The top of a magnetic gripper: it closes the cylinder and hangs the tool on the robot. Sizes in mm; z = 0 is the tube's end face, with a 32 bore and a 30x1 O-ring. The outline is 40.5 square, corners turned to 52.2. The piston's 28 mm rubber ring stops at z -1.9, its 23 mm hub at z -0.9. A steel disc, 16 x 1.5, sits bonded 0.8 above that hub, where it latches the piston's magnet. Four M4 screws on a 29 square have heads 7 x 4, seated at z 10.5. A 2.5x6 pin stands half in at (-17, -10). The arm takes a central G1/4 thread. Air enters by G1/8 on the front (-y) at z 7.5 and must cushion the piston. Both sides take M4 pairs, 12 apart, at z 5.3. Switches, 4 round, slide down through at (±8, 18.15). Proof pressure 0.9 MPa; 1,500 yearly.

Height is settled between the arm's thread and the latch disc, which share the centre line. With the top at z = 15 mm, 10 mm of full G1/4 thread drilled 12.5 mm deep leaves 1.1 mm over the disc's pocket. That holds only with the hole's floor end-milled flat, as drawn: an 11.8 mm drill's 118° point is 3.5 mm long, and below that depth it would break into the pocket and let the cylinder's air out. The screw heads sink 0.5 mm below the top, clear of the arm.

The material is 6061-T6, which is non-magnetic and leaves the latch's field alone. The spigot is turned; outline, top and sides are milled, then all is anodised.

Inside the spigot the bore steps down: 28.6 mm for the rubber ring, 24 mm for the hub and 16.2 mm for the disc. The G1/8 port meets the 24 mm recess through a 1.5 mm hole, which throttles the leaving air and so cushions the piston. The rear slots run right through, 4.3 mm round, so that a 4 mm switch passes from above.

CAD program (build123d, mm):

```python
"""Cap. Closes the bore, and carries the grip port and the mounting threads; z = 0 lies on the barrel."""

from build123d import *

M4 = (4, 0.7, 3.3)
G1_8 = (9.73, 0.907, 8.8)  # ISO 228 G1/8
G1_4 = (13.16, 1.337, 11.8)  # ISO 228 G1/4
MOUTH = 0.1  # countersink beyond a thread's major diameter, a side
LEAD_IN = 0.3
WIDTH = 40.5
CORNER_D = 52.2
RING_H = 9.3
COLLAR_H = 1.5
FLANGE_H = 10
NECK_H = 6
BLOCK_H = 18.7
BARREL_L = 39
CAP_H = 15
CAP_EDGE = 0.3
FLANGE_Z = RING_H + COLLAR_H
NECK_Z = FLANGE_Z + FLANGE_H
BLOCK_Z = NECK_Z + NECK_H
BARREL_Z = BLOCK_Z + BLOCK_H
CAP_Z = BARREL_Z + BARREL_L
BORE = 32
STROKE = 28.5
SPIGOT_D, SPIGOT_H, SPIGOT_LAND = 31.9, 2.5, 0.5  # the land lies between shoulder and groove
STOP_Z = BARREL_Z + SPIGOT_H  # the end of the base's spigot is the piston's hard stop
STATIC_CORD, STATIC_GROOVE_W, STATIC_SQUEEZE = 1, 1.3, 0.2
STATIC_ROOT_D = BORE - 2 * (STATIC_CORD - STATIC_SQUEEZE)
DOWEL_D, DOWEL_L, DOWEL_X, DOWEL_Y = 2.5, 6, -17, -10  # an ISO 2338 pin at each end, so that the barrel fits one way only
DOWEL_DRILL = 2.3
DOWEL_DEPTH = 3.6
TIE_PITCH = 29
TIE_HOLE = 4.5
TIE_SINK_D, TIE_SINK_H = 8, 4.5
TIE_POINTS = [(i * TIE_PITCH / 2, j * TIE_PITCH / 2) for i, j in ((1, 1), (-1, 1), (-1, -1), (1, -1))]
SLOT_MOUTH = 3
SLOT_D = 4.2
SLOT_DEPTH = 4.2
SLOT_Y = WIDTH / 2 - SLOT_DEPTH + SLOT_D / 2
SWITCH_PITCH = 16  # one slot a switch, each with 1.7 of wall under its clamp screw
SWITCH_POINTS = [(side * SWITCH_PITCH / 2, SLOT_Y) for side in (1, -1)]
ENTRY_D = 4.3  # both run on through the cap, where a switch slides in and may clamp too
RELEASE_Z, PORT_PITCH = 36, 56
GRIP_Z = RELEASE_Z + PORT_PITCH
GRIP_THREAD, GRIP_DRILL = 8.5, 10
GRIP_THROTTLE_D, GRIP_THROTTLE_Y = 1.5, -11.2  # cushions the piston's landing on the cap
MOUNT_THREAD, MOUNT_DRILL = 10, 12.5  # G1/4 in the top face
PAIR_PITCH, ROW_PITCH = 12, 74
FLANGE_ROW_Z = FLANGE_Z + FLANGE_H / 2
CAP_ROW_Z = FLANGE_ROW_Z + ROW_PITCH
SIDE_THREAD, SIDE_DRILL = 6.5, 7.6  # in the cap
LOWER_LAND, UPPER_LAND = 1.5, 1
SEAL_GROOVE_W = 2.6
LIP_H = 1
TOP_BUMPER_D, TOP_BUMPER_T = 28, 1
BUMPER_ROOM = 0.6  # to bulge in, on the diameter
HEAD_H = LOWER_LAND + SEAL_GROOVE_W + UPPER_LAND
DISC_T = 1.5
LATCH_GAP = 0.8  # room for two glue lines and the top bumper's give, so that the ring magnet stays off the keeper
POCKET_D = 16.2
TOP_SEAT_D = TOP_BUMPER_D + BUMPER_ROOM
TOP_SEAT_DEPTH = STOP_Z + HEAD_H + TOP_BUMPER_T + STROKE - (CAP_Z - SPIGOT_H)
RECESS_D = 24  # the grip port's throttle opens into it
RECESS_H = TOP_SEAT_DEPTH + LIP_H + LATCH_GAP
CAP_STEPS = [(TOP_SEAT_D, 0, TOP_SEAT_DEPTH), (RECESS_D, TOP_SEAT_DEPTH, RECESS_H), (POCKET_D, RECESS_H, RECESS_H + DISC_T)]


def side_plane(angle, z):
    """The middle of a side face of the housing at height z; angle 0 is the port face, 90 the right one."""
    return Rot(0, 0, angle) * Plane(origin=(0, -WIDTH / 2, z), x_dir=(1, 0, 0), z_dir=(0, -1, 0)).location


def tapped_hole(thread, depth, drilled=None):
    """A countersunk tapped hole at each active location, with its tap drill's hole below it."""
    major, _, drill = thread
    CounterSinkHole(major / 2, major / 2 + MOUTH, depth, counter_sink_angle=90)
    if drilled:
        Hole(drill / 2, drilled)


def dowel_seat():
    """A reamed hole for half a dowel at each active location, with the drill's hole below it."""
    CounterSinkHole(DOWEL_D / 2, DOWEL_D / 2 + LEAD_IN, DOWEL_L / 2, counter_sink_angle=90)
    Hole(DOWEL_DRILL / 2, DOWEL_DEPTH)


def housing_outline():
    """The square with turned corners that base, barrel and cap share."""
    with BuildSketch() as outline:
        Circle(CORNER_D / 2)
        Rectangle(WIDTH, WIDTH, mode=Mode.INTERSECT)
    return outline.sketch


def half_section(points):
    """A closed (radius, z) outline to revolve about z."""
    with BuildSketch(Plane.XZ) as section:
        with BuildLine():
            Polyline(*points, close=True)
        make_face()
    return section.sketch


def spigot_profile(z, way):
    """Outside of a spigot with its O-ring groove, from its shoulder at z to its tip."""
    r, root, groove_end = SPIGOT_D / 2, STATIC_ROOT_D / 2, SPIGOT_LAND + STATIC_GROOVE_W
    points = [(r, 0), (r, SPIGOT_LAND), (root, SPIGOT_LAND), (root, groove_end), (r, groove_end), (r, SPIGOT_H - LEAD_IN), (r - LEAD_IN, SPIGOT_H)]
    return [(x, z + way * h) for x, h in points]


def bore_profile(steps, z, way):
    """A stepped bore with a lead-in at each step, from its mouth at z to its last floor."""
    points = []
    for diameter, start, end in steps:
        points += [(diameter / 2 + LEAD_IN, start), (diameter / 2, start + LEAD_IN), (diameter / 2, end)]
    return [(x, z + way * h) for x, h in points]


floor = RECESS_H - SPIGOT_H
with BuildPart() as cap:
    extrude(housing_outline(), CAP_H)
    chamfer(cap.edges().filter_by(Plane.XY), CAP_EDGE)
    # Spigot, with the bumper's seat, the room for the piston's hub and the keeper's pocket
    revolve(half_section([(0, 0), *spigot_profile(0, -1), (0, -SPIGOT_H)]), Axis.Z)
    revolve(half_section([(0, -SPIGOT_H), *bore_profile(CAP_STEPS, -SPIGOT_H, 1), (0, floor + DISC_T)]), Axis.Z, mode=Mode.SUBTRACT)
    # Dowel, tie screws and top mount
    with Locations(Location((DOWEL_X, DOWEL_Y, 0), (180, 0, 0))):
        dowel_seat()
    with Locations(*[(x, y, CAP_H) for x, y in TIE_POINTS]):
        CounterBoreHole(TIE_HOLE / 2, TIE_SINK_D / 2, TIE_SINK_H, CAP_H)
    with Locations((0, 0, CAP_H)):
        tapped_hole(G1_4, MOUNT_THREAD, MOUNT_DRILL)
    # Grip port and its throttle
    with Locations(side_plane(0, GRIP_Z - CAP_Z)):
        tapped_hole(G1_8, GRIP_THREAD, GRIP_DRILL)
    with BuildSketch(Plane.XY.offset(floor)):
        with Locations((0, GRIP_THROTTLE_Y)):
            Circle(GRIP_THROTTLE_D / 2)
    extrude(amount=GRIP_Z - CAP_Z - floor, mode=Mode.SUBTRACT)
    # Side mounts
    with Locations(side_plane(90, CAP_ROW_Z - CAP_Z), side_plane(270, CAP_ROW_Z - CAP_Z)), GridLocations(PAIR_PITCH, 0, 2, 1):
        tapped_hole(M4, SIDE_THREAD, SIDE_DRILL)
    # Entries to the switch slots
    with BuildSketch():
        with Locations(*SWITCH_POINTS):
            Circle(ENTRY_D / 2)
            Rectangle(SLOT_MOUTH, SLOT_DEPTH, align=(Align.CENTER, Align.MIN))
    extrude(amount=CAP_H, mode=Mode.SUBTRACT)

result = cap.part
```
